- Holds one end of a pressing roller and guides it up and down on a fixed 10 mm rod.
- Datum: the rod's axis, and the underside of the yoke that the cheek hangs from (z = 0).
- Yoke: its end covers 11.5 to 21.5 mm inward of the rod, with clearance holes for M4 16.5 mm inward and 10 mm to each side.
- Roller axis at z = -20, square to the rod. Its 608 bearing, 22 x 7 mm, has its inner face 21.5 mm inward of the rod. The outer ring must slide, with a wave washer 1.2 mm high behind it.
- Ball bush on the rod: 19 mm in diameter, 29 long, with circlips that leave 19.4 mm between them. It should surround the roller's axis height.
- Load: 83 N up, and 84 N along the plate's travel.
- Room: 17 mm outward of the rod and 16 mm ahead and behind. The bottom must stay above z = -35, the roller's lowest line.
- 400 a year.

Two bores at right angles have to share a small block. I mill it from 6061: the bush's seat and the yoke's threads from the top, then the bearing's seat on end.

The inner part is a wall 10 mm thick and 34 mm high under the yoke's end, so the upward load goes straight into the yoke. It ends 1 mm above the roller's lowest line. The bearing's seat is 22.01 mm, a sliding fit, and 8.2 mm deep for bearing and washer. That leaves 3.8 mm of metal to the bush's bore.

The outer part is cut down to 19.4 mm high, so the circlips hold the bush against both its faces. The bush's middle lies at z = -17, only 3 mm from the roller's axis, so the drag of 84 N tilts the cheek with just 0.25 N m. The walls are 3.5 mm outside the bush and at least 3 mm round the bearing. The M4 threads are 7.5 mm deep and stay clear of the bearing's seat.

CAD program (CadQuery, mm):

```python
"""Roller cheek."""

import math
import cadquery as cq

SIDES = (-1, 1)
PITCH = {3: 0.5, 4: 0.7, 5: 0.8, 6: 1}
DRILL_POINT, TAP_ROOM = 118, 3  # point angle; pitches drilled past a blind thread
LEAD_IN, EDGE_BREAK = 0.4, 0.3
BEARING_D = 22
BEARING_W = 7
CHEEK_SEAT = BEARING_D + 0.01
BUSH_D = 19
BUSH_SPAN = 22
BUSH_GROOVE = 1.3
BUSH_SEAT = BUSH_D + 0.01
WAVE_H = 1.2
ROD_X = 68
HEAD_L, HEAD_W, HEAD_R, BUSH_SEAT_L = 162, 30, 8, BUSH_SPAN - 2 * BUSH_GROOVE
CHEEK_X, CHEEK_T, CHEEK_H, CHEEK_RISE, CHEEK_SCREW_Y = 46.5, 10, 34, 20, 10
CHEEK_FACE, CHEEK_END, CHEEK_STEP, CHEEK_SEAT_DEEP = CHEEK_X - ROD_X, HEAD_L / 2 - ROD_X, (CHEEK_H - BUSH_SEAT_L) / 2, BEARING_W + WAVE_H


def point(d):
    """The height of a drill's point."""
    return d / 2 / math.tan(math.radians(DRILL_POINT / 2))


def tap_drill(m):
    return round(m - PITCH[m], 2)


def bored(*steps):
    """A round hole under the origin, through the steps (diameter, depth) of its section."""
    section = [(0, 0), *[(d / 2, -z) for d, z in steps]]
    if steps[-1][0]:
        section.append((0, -steps[-1][1]))
    return cq.Workplane("XZ").polyline(section).close().revolve(360, (0, 0), (0, 1))


def tapped(m, depth):
    """A blind thread, with its tap drill run on past it."""
    d, deep = tap_drill(m), depth + TAP_ROOM * PITCH[m]
    return bored((m, 0), (m, depth), (d, depth), (d, deep), (0, deep + point(d)))


def seat(d, depth, lead_in=LEAD_IN):
    """A bore with a lead-in."""
    return bored((d + 2 * lead_in, 0), (d, lead_in), (d, depth))


CHEEK_THREAD = 7.5
CHEEK_HOLES, CHEEK_AXIS = [(CHEEK_FACE + CHEEK_T / 2, s * CHEEK_SCREW_Y, 0) for s in SIDES], (CHEEK_FACE, 0, -CHEEK_RISE)

cheek = (
    cq.Workplane("XY", origin=(CHEEK_FACE, 0, -CHEEK_H))
    .box(CHEEK_END - CHEEK_FACE, HEAD_W, CHEEK_H, centered=(False, True, False))
    .edges("|Z and >X")
    .fillet(HEAD_R)
    .faces("|Z")
    .edges()
    .chamfer(EDGE_BREAK)
)
for z in (0, -CHEEK_H):  # the end fits between the bush's circlips
    cheek = cheek.cut(
        cq.Workplane("XY", origin=(CHEEK_FACE + CHEEK_T, 0, z))
        .box(HEAD_W, 2 * HEAD_W, 2 * CHEEK_STEP, centered=(False, True, True))
    )
cheek = cheek.cut(seat(BUSH_SEAT, BUSH_SEAT_L, EDGE_BREAK).translate((0, 0, -CHEEK_STEP)))
# takes a wave washer and the bearing
cheek = cheek.cut(seat(CHEEK_SEAT, CHEEK_SEAT_DEEP).rotate((0, 0, 0), (0, 1, 0), -90).translate(CHEEK_AXIS))
for hole in CHEEK_HOLES:
    cheek = cheek.cut(tapped(4, CHEEK_THREAD).translate(hole))

result = cheek
```
